- One sheet of the steel core that carries a servo motor's magnets and passes their torque to the shaft.
- Shaft: 32.05 mm in diameter, with one groove 4 mm wide whose floor is 14.5 mm from the axis.
- Magnets: two rows of ten, end to end, bonded on. Each spans 33° and has an inside radius of 26.03 mm. The rows must be turned 3° against each other to cancel cogging.
- Core length 55 mm, half for each row.
- Peak torque 28.6 N m for the whole core; up to 5,000 rpm.
- The magnets' field turns with the core.
- About 2 million a year. One tool is to serve both rows.

The field turns with the core, so the iron sees little alternating flux and 0.5 mm M400-50A is enough. It is stamped in a progressive die and bonded into two packs.

The ring is 52 mm outside and 32 mm in the bore, a 0.05 mm press on the shaft. Ten ribs, 1.2 mm wide and 0.7 mm high, stand in the 3° gaps between magnets and set their pitch during bonding.

A tab in the bore, 3.92 mm wide, enters the shaft's groove. The nearest rib stands 1.5° to one side of it. Turn a pack over and that rib stands 1.5° to the other side, so two packs of the same sheet give the 3° between rows.

At peak torque the tabs carry 28.6 / 0.0153 = 1,870 N together. On about 1 mm of flank over 55 mm that is some 34 MPa, even if the press fit gave nothing.

The part in build123d (millimetres):

```python
"""Rotor lamination."""

from build123d import *

SHEET = 0.5
POLES, SKEW, ROTOR_CORE_D, CORE_RIB_W, CORE_RIB_H = 10, 3, 52, 1.2, 0.7
CORE_SEAT_D = 32
CORE_KEY_W, CORE_KEY_DEPTH, CORE_KEY_PLAY = 4, 1.5, 0.08  # a groove in the shaft, for a tab on each lamination


def rotor_lamination_outline():
    """Ribs between the magnets set their pitch. They stand half the skew off the tab in the bore, so a pack that is turned over gives the whole skew."""
    with BuildSketch() as sketch:
        Circle(ROTOR_CORE_D / 2)
        with PolarLocations(ROTOR_CORE_D / 2, POLES, 180 / POLES - SKEW / 2):
            RectangleRounded(2 * CORE_RIB_H, CORE_RIB_W, 0.25)
        Circle(CORE_SEAT_D / 2, mode=Mode.SUBTRACT)
        with Locations((0, CORE_SEAT_D / 2 - CORE_KEY_DEPTH + 0.2)):
            RectangleRounded(CORE_KEY_W - CORE_KEY_PLAY, 2 * CORE_KEY_DEPTH, 0.25, align=(Align.CENTER, Align.MIN))
    return sketch.sketch


with BuildPart() as lamination:
    extrude(rotor_lamination_outline(), SHEET)

result = lamination.part
```
